Service staff connect a laptop to the card's console through a mini-B USB cable. Specify the socket.

- Plug: mini-B, 6.8 × 3 mm, wide side up.
- Plug centre: 2.9 mm above the board's face.
- Panel window: 8.8 × 5.4 mm round the same centre. The socket's front is level with the panel's front face.
- Depth free on the board: 12 mm from the panel front.
- The board's front edge lies 2.6 mm behind the panel front.

The cable is plugged by hand and may be tugged. Yearly quantity is 10,000.

A mini-B socket is a catalogue part, so it is bought and soldered on: a nickel-plated brass shell with a black plastic inside.

The body is 8.2 × 4.8 mm, 0.3 mm inside the window all round, and 9.5 mm deep. Its mouth is 6 mm deep and has the mini-B outline: 6.9 mm wide and straight-sided in the upper half, narrowing to 5.6 mm at the bottom, and 3.1 mm high. The plug therefore has 0.05 mm of play a side and goes in only one way up. A contact tongue 5 × 1 mm stands in the middle.

The body's underside is 0.5 mm above the board's face. A foot as wide as the body fills that gap from 3.5 mm behind the panel front to the rear end. It starts behind the board's front edge, so all of it rests on the board and carries a tug on the cable.

The part in OpenSCAD (millimetres):

```openscad
// Mini USB socket.

$fn = 96;

BOARD_T = 2.4;
BOARD_Z = 4;
TOP = BOARD_Z + BOARD_T;
MINI_Z = 9.3;
MINI = [8.2, 4.8];

z = MINI_Z - TOP;
eps = 0.01;

module socket() {
    translate([-MINI[0] / 2, 0, z - MINI[1] / 2])
        cube([MINI[0], 9.5, MINI[1]]);
}

module foot() {
    translate([-MINI[0] / 2, 3.5, 0])
        cube([MINI[0], 6, z]);
}

module opening() {
    translate([0, 6, z])
        rotate([90, 0, 0])
            linear_extrude(height = 6 + eps)
                difference() {
                    polygon([
                        [-3.45, 1.55], [-3.45, 0], [-2.8, -1.55],
                        [2.8, -1.55], [3.45, 0], [3.45, 1.55]
                    ]);
                    square([5, 1], center = true);
                }
}

difference() {
    union() {
        socket();
        foot();
    }
    opening();
}
```
